- Carries one corner of a lifting table on the end of a scissor arm, rolling under a flat steel track (S355).
- The track's face is 50 from the axis of the roller's pin.
- The pin is 50 mm. Two self-lubricating flanged bronze bushes run on it: 55 outside, 50 long overall, with 2.5 mm flanges that sit outside the roller's ends.
- The arm's cheeks are 170 apart.
- Load: up to 17.4 kN, with the table raised and its load off centre.
- Travel 696 mm each way, slowly, some fifteen times a shift. Workshop dust, no regular greasing.
- Needed: ten a year.

The track's height fixes the diameter at 100, and the cheeks limit the length. From 170 I take two 2.5 flanges and 0.5 of play at each end, which leaves 164. I use all of it, because length keeps the pressure on the track low. With 17.4 kN on a 163 line and a 50 radius, the contact pressure is 0.418 x √(17,400 x 210,000 / (163 x 50)), about 280 MPa, which a plain S355 track can take.

The roller is turned from 42CrMo4 tube. Its tread is induction hardened, so that grit wears it less, and then ground. The 55 bore is ground too, as it holds the pressed-in bushes. They see only 17.4 kN over 50 x 95 mm, or 3.7 MPa, so they can run dry.

Small chamfers break the tread's edges, and 1 mm lead-ins at the bore start the bushes straight.

CAD program (build123d, mm):

```python
"""Upper roller."""

from functools import cache
from build123d import *

PLAY = 0.5
OUTER_W = 194
OUTER_T = 12
PIN_D = 50
BUSH_WALL = 2.5
FLANGE_T = 2.5
TRACK_ROLLER_D = 100


def turned(*profile, mode=Mode.ADD):
    """Adds the body that a half section of (diameter, z) points gives about Z."""
    with BuildSketch(Plane.XZ) as half:
        Polygon(*[(d / 2, z) for d, z in profile], align=None)
    revolve(half.sketch, Axis.Z, mode=mode)


def sleeve(outside, bore, length):
    with BuildPart() as ring:
        h = length / 2
        turned((bore + 2, -h), (outside - 1, -h), (outside, 0.5 - h), (outside, h - 0.5), (outside - 1, h), (bore + 2, h), (bore, h - 1), (bore, 1 - h))
    return ring.part


OUTER_GAP = OUTER_W - 2 * OUTER_T
CENTRE_SLEEVE_L = OUTER_GAP - 2 * (FLANGE_T + PLAY)
UPPER_ROLLER_L = CENTRE_SLEEVE_L


@cache
def make_upper_roller():
    return sleeve(TRACK_ROLLER_D, PIN_D + 2 * BUSH_WALL, UPPER_ROLLER_L)


result = make_upper_roller()
```
